A pool cleaner's inner water pipe has to be kept from rising when the valve at its lower end shuts, while suction still reaches the chamber below through the space round the pipe. The piece sits in an ASA nut under the flange of the outer tube: from that flange's underside down, the nut's bore widens from 48.8 mm to 49.2 mm at 15 mm, where the pipe's 38 mm flange must be stopped; just above its flange the pipe is 33 mm across for 3 mm. The push is up to 48 N, from 0.55 bar on the closed 33.4 mm pipe end, in chlorinated water; 50,000 a year.

The stop must be stiff, yet mostly open. It is a ring with four fingers that reach in over the pipe's flange, and water passes between them. ASA can be solvent-cemented into the ASA nut.

The ring is 15 mm high, so it fills the space between the tube's flange and the pipe's flange, and the push goes straight into the tube's flange. Its outside follows the nut's taper with 0.1 mm a side for cement.

The 43 mm bore leaves 2.5 mm all round the pipe's flange. Less the fingers, that is about 240 mm² for the suction.

Each finger is 8 mm wide and 3 mm thick, and overlaps the flange by 2.2 mm. With 12 N each at a lever of 3.6 mm, 43 N·mm on 12 mm³ is 3.6 MPa. The fingertips lie on a 33.5 mm circle, which centres the pipe with 0.25 mm of play.

All of it draws from a two-plate mould that parts on the underside.

The part in build123d (millimetres):

```python
"""Locator. Cemented into the cassette nut, up against the outer tube's flange; holds the inner pipe down by its fingers, between which suction passes.

Z = 0 is its underside, on the pipe's flange; Z points up to the tube's flange, 15 mm above. The stations S_ are measured up the pipe's axis from the middle of the cleaner's foot."""

import math
from build123d import *

S_PIPE = 140  # lower end of the inner pipe
S_LOCATOR = 235
S_TUBE = 250  # flange of the outer tube
CORE_DRAFT = math.tan(math.radians(0.55))
SIDE_DRAFT = math.tan(math.radians(0.7))
LEAD = 0.6  # lead-in on bores and spigots
CEMENT = 0.1  # play a side in a solvent-cemented socket
NUT_BORE, LOCATOR_BORE = 49.2, 43
FINGERS, FINGER_W, FINGER_T = 4, 8, 3
PIPE_L = 280
TUBE_BORE = 36.8
RUN = 0.25


def nut_bore_r(s):
    """Of the cassette nut's socket, in which the outer tube and the locator are cemented."""
    return NUT_BORE / 2 - SIDE_DRAFT * (s - S_LOCATOR)


def tube_bore_r(s):
    return TUBE_BORE / 2 - CORE_DRAFT * (s - S_TUBE)


def pipe_guide_r():
    """Of the inner pipe's ribs, and of its land in the locator."""
    return tube_bore_r(S_PIPE + PIPE_L) - RUN


def turned(*points):
    """A half section (r, z) revolved about Z."""
    with BuildPart() as part:
        with BuildSketch(Plane.XZ):
            with BuildLine():
                Polyline(*points, close=True)
            make_face()
        revolve(axis=Axis.Z)
    return part.part


outer, bore, high = nut_bore_r(S_LOCATOR) - CEMENT, LOCATOR_BORE / 2, S_TUBE - S_LOCATOR
top = nut_bore_r(S_TUBE - LEAD) - CEMENT
with BuildPart() as part:
    add(turned((bore, 0), (outer, 0), (top, high - LEAD), (top - LEAD, high), (bore + 0.2, high), (bore, FINGER_T)))
    with BuildSketch():
        with PolarLocations(bore - 3, FINGERS, start_angle=180 / FINGERS):
            Rectangle(8, FINGER_W)
        Circle(pipe_guide_r() + RUN, mode=Mode.SUBTRACT)
    extrude(amount=FINGER_T)

result = part.part
```
